This body joins a robot's last joint to its force sensor and houses a small circuit board. Depths are from the joint's seam, angles about the axis, anticlockwise seen from the joint.

- Joint side: a toothed coupling with 12 V teeth of 30° flank, the one at 0° 2 mm wider, between radii 20 and 23.8 mm. A clamp with a 30° groove grips behind the rim; its room is outside radius 22 mm and ends at depth 3.75 mm. A rubber band round the clamp seals the seam: its lip bears on this body at that depth, outside radius 30 mm.
- Sensor hub: 22.96 mm across, face at depth 26.5 mm, with four M4 threads at radius 7.8 mm (45° and every 90°) and a 4 mm dowel at radius 8 mm, 180°. Round the hub lies the sensor's moving rim, 58.6 mm across, with screw heads that reach up to depth 28.2 mm. It may not touch this body.
- Below the hub, a 59.8 mm spigot carries an O-ring of 1.5 mm cord on a 58 mm groove floor. The spigot's 63 mm rim starts at depth 40.3 mm. Neither may touch this body.
- Board: 38.6 mm across, on three M2.5 studs at radius 15.8 mm (90°, 210°, 330°). A sensor lead passes at 0°.
- An M8 × 1 connector enters radially at depth 16.7 mm, 270°, with 7 mm of thread.
- Load: 12 Nm in any direction. IP54. 2,000 a year.

Almost everything here is round and coaxial, so I turn it from 6061-T6 and mill the tooth pockets, holes and connector seat. 

A web divides the body. Above it a 40 mm bore takes the board. Below it a 60.4 mm bore takes the sensor, leaving 1.2 mm for the 1.5 mm O-ring, a squeeze of 20%. The same bore clears the spigot by 0.3 mm and the sensor's rim by 0.9 mm all round, and its top at depth 27.5 mm clears the screw heads by 0.7 mm.

The web is 4 mm thick at the hub and 5 mm outside it, which gives the M2.5 studs two diameters of thread. A recess 1 mm deep centres the hub, and a dowel hole clocks it. If 12 Nm of tilt falls on two opposite M4 screws, they carry 12 / (2 × 0.0078) = 770 N each.

The wall round the board is 11.5 mm thick, so the connector gets its full thread. The body ends at depth 39.9 mm, 0.4 mm short of the spigot's rim, so nearly all the load passes through the sensor.

The part in OpenSCAD (millimetres):

```openscad
/* Flange body. */

$fn = 96;
eps = 0.01;

TOOL_REACH = 92.1;
SLIP = 0.02;
LEAD_IN = 0.4;
EDGE_BREAK = 0.3;
CLEAR_4 = 4.5;
FLANK = 30;
RIM_LAND = 1.5;
RIM_HEIGHT = 1.8;
FACE_GAP = 0.1;
POCKET_DEPTH = 1.1;
KEY_POCKET = 3;

r = 31.5;  // barrel
out = 46;  // output seam to the side port's axis
band = 7.5;
teeth = 12;
bore_r = 20;  // radius in the coupling, and of the circular spline
neck = 22;
half = band / 2;
flange_r = neck + RIM_HEIGHT;

TOOL_L = TOOL_REACH - out;
PLATE_RIM = 5.8;
PLATE_GAP = 0.4;
TOOL_ROOM_R = 30.2;
WEB_TOP = -22.5;
WEB_T = 4;
WEB_BORE = 7;
SENSOR_HUB_R = 11.5;
HUB_SCREW_R = 7.8;
TOOL_POST_R = 15.8;
TOOL_POST_ANGLES = [90, 210, 330];
LEAD_HOLE_D = 3;
LOCATOR_D = 4;
HUB_LOCATOR = [8, [180]];
M8_Z = -16.7;
M8_FACE = 30.8;
M8_SPOT_D = 12;

WEB_END = WEB_TOP - WEB_T;
end = PLATE_RIM + PLATE_GAP - TOOL_L;

function spaced(count, start = 0) = [for (k = [0:count - 1]) start + k * 360 / count];

// Goes down from the origin.
module bore(d, depth) {
    translate([0, 0, -depth - eps])
        cylinder(d = d, h = depth + 2 * eps);
}

module circle_of(r, z, angles) {
    for (a = angles)
        rotate([0, 0, a]) translate([r, 0, z]) children();
}

// A place on the barrel, with its Z pointing out of the material.
module radial(r, angle, z) {
    rotate([0, 0, angle]) translate([r, 0, z]) rotate([0, 90, 0]) children();
}

// The V of every pocket; the first is wider by key and sets the orientation.
module tooth_prisms(key = KEY_POCKET) {
    rise = POCKET_DEPTH + 2 * FACE_GAP;
    for (angle = spaced(teeth)) {
        flat = angle == 0 ? key / 2 : 0;
        wide = flat + rise / tan(FLANK);
        rotate([0, 0, angle])
            translate([bore_r - 1.5, 0, -POCKET_DEPTH])
                rotate([90, 0, 90])
                    linear_extrude(height = flange_r - bore_r + 2.5)
                        polygon(concat(
                            flat > 0 ? [[-flat, 0], [flat, 0]] : [[0, 0]],
                            [[wide, rise], [-wide, rise]]
                        ));
    }
}

module flange_body_section() {
    polygon([
        // coupling flange, from its bore round the rim to the end of its neck
        [bore_r, -FACE_GAP],
        [flange_r, -FACE_GAP],
        [flange_r, -RIM_LAND],
        [neck, -RIM_LAND - RIM_HEIGHT * tan(FLANK)],
        [neck, -half],
        // barrel
        [r - EDGE_BREAK, -half],
        [r, -half - EDGE_BREAK],
        [r, end + EDGE_BREAK],
        [r - EDGE_BREAK, end],
        // tool room
        [TOOL_ROOM_R + LEAD_IN, end],
        [TOOL_ROOM_R, end + LEAD_IN],
        [TOOL_ROOM_R, WEB_END - 1],
        // web, with the sensor hub's recess
        [SENSOR_HUB_R + 0.3, WEB_END - 1],
        [SENSOR_HUB_R, WEB_END - 0.7],
        [SENSOR_HUB_R, WEB_END],
        [WEB_BORE / 2, WEB_END],
        [WEB_BORE / 2, WEB_TOP],
        [bore_r, WEB_TOP]
    ]);
}

difference() {
    rotate_extrude($fn = 192) flange_body_section();
    tooth_prisms();
    circle_of(HUB_SCREW_R, WEB_TOP, spaced(4, 45)) bore(CLEAR_4, WEB_T);
    circle_of(HUB_LOCATOR[0], WEB_TOP, HUB_LOCATOR[1]) bore(LOCATOR_D + SLIP, WEB_T);
    circle_of(TOOL_POST_R, WEB_TOP, TOOL_POST_ANGLES) bore(2.5, WEB_T + 1);
    translate([TOOL_POST_R, 0, WEB_TOP]) bore(LEAD_HOLE_D, WEB_T + 1);
    radial(M8_FACE, 270, M8_Z) {
        cylinder(d = M8_SPOT_D, h = 2);
        bore(8, M8_FACE - bore_r + 1);
    }
}
```
